A motor inside a robot's arm housing is changed through a side window. This part closes the window and carries the wiring block behind it. Positions are in mm from the window's middle.
- Window 300 x 104, on a flat land of 340 x 144, with a flat gasket between.
- M6 threads in the land at x ±159 and ±53, y ±61.
- Wiring block: 0.5 kg, centred at x -80, fixed on the inside by two M4 screws 62 either side of its centre. Its M32 socket points outward through this part, and takes one cable; four more plug into the block from inside.
- An earth terminal, M4, on the inside at x 0, y -22.
- IP54 against oil mist and scale.
- Fitters open it with a hex key.

The land is flat, so a flat plate is enough: S235, laser-cut to the land's 340 x 144 mm with 16 mm corners, and painted. The M4 threads and a 12 mm spot round the earth terminal, on the inside, stay bare, since paint there would insulate the cover from its earth.

Thickness is the real choice. I take 4 mm for two reasons. The three M4 screws can then be tapped straight into the plate, with 5.7 turns each, and no loose nuts fall into the housing. The plate also stays stiff enough to press the gasket between screws up to 122 mm apart.

Eight 6.6 mm holes take the M6 screws. They lie 11 mm from the edge, near the middle of the 20 mm rim round the window.

The wiring block's socket passes a 32.4 mm hole. That leaves a gap of 0.2 mm all round, which nothing in the plate seals, and which would let oil mist in. For IP54 I therefore bed the block on an unbroken bead of polyurethane sealant, laid on the painted plate round the hole just before the block is screwed on. The block is 60 mm wide and covers 13.8 mm of plate on either side of the hole, which is room enough for the bead. The sealant cures before the cover goes onto the housing, and a new block needs a new bead. Since the block hangs on the cover, it comes away with it once its five plugs are pulled, and leaves the whole window free for the motor.

The model, in OpenSCAD:

```openscad
// Service cover.

$fn = 96;

ELBOW_RISE = 200;
SERVICE_AT = [35, ELBOW_RISE];
SERVICE_PAD = [340, 144];
SPLITTER = [100, 60, 30];
EAR = 12;
SOCKET = [32, 37, 30, 18];
CLEARANCE = 6.6;  // M6
TAP = 4;  // M4

function both(size) = [-size / 2, size / 2];

function grid(xs, ys) = [for (x = xs, y = ys) [x, y]];

module pad(size, r) {
    offset(r) square([size[0] - 2 * r, size[1] - 2 * r], center = true);
}

module holes(places, d) {
    for (p = places) translate(p) circle(d = d);
}

SPLITTER_SCREWS = grid(both(SPLITTER[0] + 2 * EAR), [0]);
HUB_COVER_T = 4;
SERVICE_SCREWS = grid(concat(both(SERVICE_PAD[0] - 22), both(106)), both(SERVICE_PAD[1] - 22));
SPLITTER_X = -45;
SPLITTER_AT = [SPLITTER_X - SERVICE_AT[0], 0];  // the wiring block's place on the cover's inner face, z = 0
SERVICE_EARTH = [80, -22];  // from the wiring block's place

linear_extrude(HUB_COVER_T)
    difference() {
        pad(SERVICE_PAD, 16);
        holes(SERVICE_SCREWS, CLEARANCE);
        translate(SPLITTER_AT) {
            // threads, drawn at their major diameter
            holes(concat(SPLITTER_SCREWS, [SERVICE_EARTH]), TAP);
            circle(d = SOCKET[0] + 0.4);  // a bead of sealant under the wiring block closes the gap round its socket
        }
    }
```
